Each main blade of a model helicopter hangs on one of these, which turns on an 8 mm spindle to set the blade's pitch, 18° each way. Distances are from the mast's axis. The inner bearing starts at 18 mm, and the spindle ends at 44.5 mm in a washer and screw head that reach 50.1 mm. Two radial bearings and a thrust bearing, all 8 x 14 x 4 mm, are to be used, with a 0.5 mm shim ring between the thrust bearing and the outer radial one. The blade's root is 12 mm thick on an M4 bolt at 81 mm. A pitch arm is screwed on with two M2.5 screws, at 26 and 32.5 mm, against a face 9 mm off the spindle's axis. The blade pulls with 2,200 N at 2,000 rpm. Outdoor use; 2,000 a year.

The pull decides the inside. A shoulder 18 mm from the inner end presses on the thrust bearing, which hands the load to the spindle's screw. The radial bearings sit at the inner end and outside the thrust bearing, 22.5 mm apart, and hold the blade straight.

All seats share one axis, so the grip is turned and bored from 6061-T6 bar. Flats 19 mm apart, the 12 mm fork and the arm's pad are then milled. The fork's floor lies 54 mm from the mast, clear of the screw head.

The bearing bore runs on through the fork and thins each cheek to about 2.4 mm at the bolt. The section there still has 75 mm²: 2,200 / 75 = 29 MPa. The bolt presses with 2,200 / (2 x 2.4 x 4) = 115 MPa. The alloy yields near 275.

The part in FreeCAD (millimetres):

```python
"""Blade grip. z runs outward along the spindle from the grip's inner end, which lies 18 mm from the mast's axis; x points to the arm's pad, y along the blade's bolt."""

import math

import FreeCAD as App
import Part
from FreeCAD import Vector

X = Vector(1, 0, 0)
Y = Vector(0, 1, 0)
Z = Vector(0, 0, 1)
LEAD = 0.3
BEARINGS = {"Mast": (10, 19, 5), "Swash": (20, 32, 7), "Grip": (8, 14, 4), "Shaft": (5, 10, 4), "Lever": (3, 7, 3),
            "Flanged shaft": (5, 10, 4), "Flanged lever": (3, 7, 3), "Slider": (7, 11, 3), "Tube gear": (10, 15, 4)}
GRIP_SEAT = {kind: BEARINGS[kind][1] - 0.01 for kind in ("Grip", "Shaft")}  # a light press between shoulders; the thrust bearings have the same sizes
SHIM = 0.5  # ring between the thrust bearing and the outer radial bearing
GRIP_THRUST_Z = 18
GRIP_BOLT_Z = 63
GRIP_FLATS = 19
BLADE_ROOT = 12
GRIP_PAD = 9
GRIP_ARM_SCREWS = (8, 14.5)
GRIP_PAD_L = 20
GRIP_STACK = GRIP_THRUST_Z + 2 * BEARINGS["Grip"][2] + SHIM


def outline(points, across, up):
    """A polygon in the plane of two directions; a third number rounds that corner."""
    places = [across * p[0] + up * p[1] for p in points]
    corners = []
    for i, (x, y, *radius) in enumerate(points):
        corner = places[i]
        if radius:
            r = radius[0]
            back = (places[i - 1] - corner).normalize()
            ahead = (places[(i + 1) % len(places)] - corner).normalize()
            half = back.getAngle(ahead) / 2
            reach = r / math.tan(half)
            middle = corner + (back + ahead).normalize() * (r / math.sin(half) - r)
            corners.append((corner + back * reach, middle, corner + ahead * reach))
        else:
            corners.append((corner,))
    edges = []
    for i, corner in enumerate(corners):
        if len(corner) == 3:
            edges.append(Part.Arc(*corner).toShape())
        edges.append(Part.LineSegment(corner[-1], corners[(i + 1) % len(corners)][0]).toShape())
    return Part.Face(Part.Wire(edges))


def both_sides(points):
    """Points on the +y side, completed by their mirror images."""
    return points + [(x, -y, *rest) for x, y, *rest in points[::-1] if y]


def spin(profile):
    """Revolves (radius, height) points about z."""
    return outline(profile, X, Z).revolve(Vector(0, 0, 0), Z, 360)


def drill(shape, at, way, d, depth):
    return shape.cut(Part.makeCylinder(d / 2, depth, Vector(*at), way))


def fork(shape, root, bolt_z, floor, flats, tip):
    """Cuts a turned grip's fork: flats for the bolt, the slot for the blade's root, and a round end."""
    for s in (1, -1):
        shape = shape.cut(Part.makeBox(40, 10, 4 * bolt_z, Vector(-20, s * (flats / 2 + 5) - 5, -bolt_z)))
    slot = outline(both_sides([(floor, root / 2, root / 2 - 0.1), (2 * bolt_z, root / 2)]), Z, Y)
    shape = shape.cut(slot.translated(X * -20).extrude(X * 40))
    end = outline(both_sides([(-1, 2 * tip), (bolt_z - 2 * tip, 2 * tip), (bolt_z, tip + 0.1), (bolt_z + tip - 0.5, tip / 2, tip / 2)]), Z, X)
    return shape.common(end.translated(Y * -20).extrude(Y * 40))


def blade_grip_profile():
    bore, width, end = GRIP_SEAT["Grip"] / 2, BEARINGS["Grip"][2], GRIP_BOLT_Z + 9.5
    return [(bore + LEAD, 0), (9.4, 0), (10, 0.6), (10, 20), (11, 32), (11, end), (bore + 0.2, end), (bore + 0.2, GRIP_STACK + 1.5), (bore, GRIP_STACK + 0.5), (bore, GRIP_THRUST_Z), (5.3, GRIP_THRUST_Z), (5.3, width), (bore, width), (bore, LEAD)]


part = spin(blade_grip_profile())
part = fork(part, BLADE_ROOT, GRIP_BOLT_Z, 36, GRIP_FLATS, 9.5)
part = part.cut(Part.makeBox(4, 20, GRIP_PAD_L, Vector(GRIP_PAD, -10, 0)))  # the arm's pad
part = drill(part, (0, -GRIP_FLATS, GRIP_BOLT_Z), Y, 4.1, 2 * GRIP_FLATS)
for z in GRIP_ARM_SCREWS:
    part = drill(part, (0, 0, z), X, 2.5, GRIP_PAD)

result = part.removeSplitter()
Part.show(result)
```
